- Strain relief for one of two LC plugs that sit side by side, axes 6.25 apart, each with the same piece.
- The cord is Ø2.85 and mustn't bend below 30 mm radius.
- Measured from the plug body's rear face toward the cord:
  - a crimped hexagonal ring, 3.5 across flats, from 0 to 4.0;
  - a shrunk plastic sleeve over it, starting at 1.4, Ø4.45 up to 4.3, falling to Ø3.4 at 6.0 and ending at 10.9;
  - bare jacket beyond.
- It comes up the cord after crimping, is pushed on by hand and has to stay on without glue.
- The cord's pull bypasses it.
- 200,000 a year, for indoor racks.

Pitch governs the outside: at 5.7 across its front, two boots side by side keep 0.55 between them. From there it tapers to 4.3 over a length of 28.5.

It has to hold on to something, and the shrunk sleeve's front edge is the only step available. An inner bead, bored 3.8, passes over the sleeve and drops in front of that edge, hooking about 0.3 deep. TPE stretches enough for this, and for the moulding to come off its core pin. Behind the bead the bore follows the sleeve, 4.4 and then about 3.5, and closes to 2.95 round the jacket.

Four rows of 0.4 slots, between 18.2 and 24.0 from the front, cut through to the bore, with alternate rows a quarter turn apart. They soften the rear part in both directions, while the front stays solid over the crimp. The bend under a side pull is to be tested.

The model, in FreeCAD:

```python
"""LC boot."""

import FreeCAD as App
import Part
from FreeCAD import Vector

SLOT_FLOOR = 0.42  # a slot's floor lies at this share of the boot's radius
LC_BOOT_L, LC_SLOT_W = 28.5, 0.4
LC_BOOT = [(5.7, 0), (5.6, 6), (4.3, LC_BOOT_L)]
LC_BOOT_BORE = [(4.4, 0), (3.8, 0.6), (3.8, 1.0), (4.4, 1.3), (4.4, 4.5), (3.5, 6.5), (3.4, 11), (3.05, 12), (2.95, LC_BOOT_L)]  # its bead hooks over the heat-shrink
LC_BOOT_SLOTS = (18.2, 19.7, 22.5, 24.0)


def spin(profile):
    """Revolves a profile, closed to the axis at both ends."""
    points = [(0, profile[0][1]), *[(d / 2, z) for d, z in profile], (0, profile[-1][1])]
    wire = Part.makePolygon([Vector(x, 0, z) for x, z in points + points[:1]])
    return Part.Face(wire).revolve(Vector(0, 0, 0), Vector(0, 0, 1), 360)


outside = LC_BOOT
bore = LC_BOOT_BORE
slots = LC_BOOT_SLOTS
slot_w = LC_SLOT_W

(d0, z0), (d1, z1) = outside[-2:]
piece = spin(outside)
rim = [e for e in piece.Edges if e.BoundBox.ZMin > z1 - 0.01]
piece = piece.makeFillet(0.2, rim).cut(spin(bore))
for k, z in enumerate(slots):
    r = (d0 + (d1 - d0) * (z - z0) / (z1 - z0)) / 2
    slot = Part.makeBox(r, 2 * d0, slot_w, Vector(SLOT_FLOOR * r, -d0, z - slot_w / 2))
    for angle in (90 * (k + 1), 90 * (k + 1) + 180):
        piece = piece.cut(slot.rotated(Vector(0, 0, 0), Vector(0, 0, 1), angle))

result = piece
Part.show(result)
```
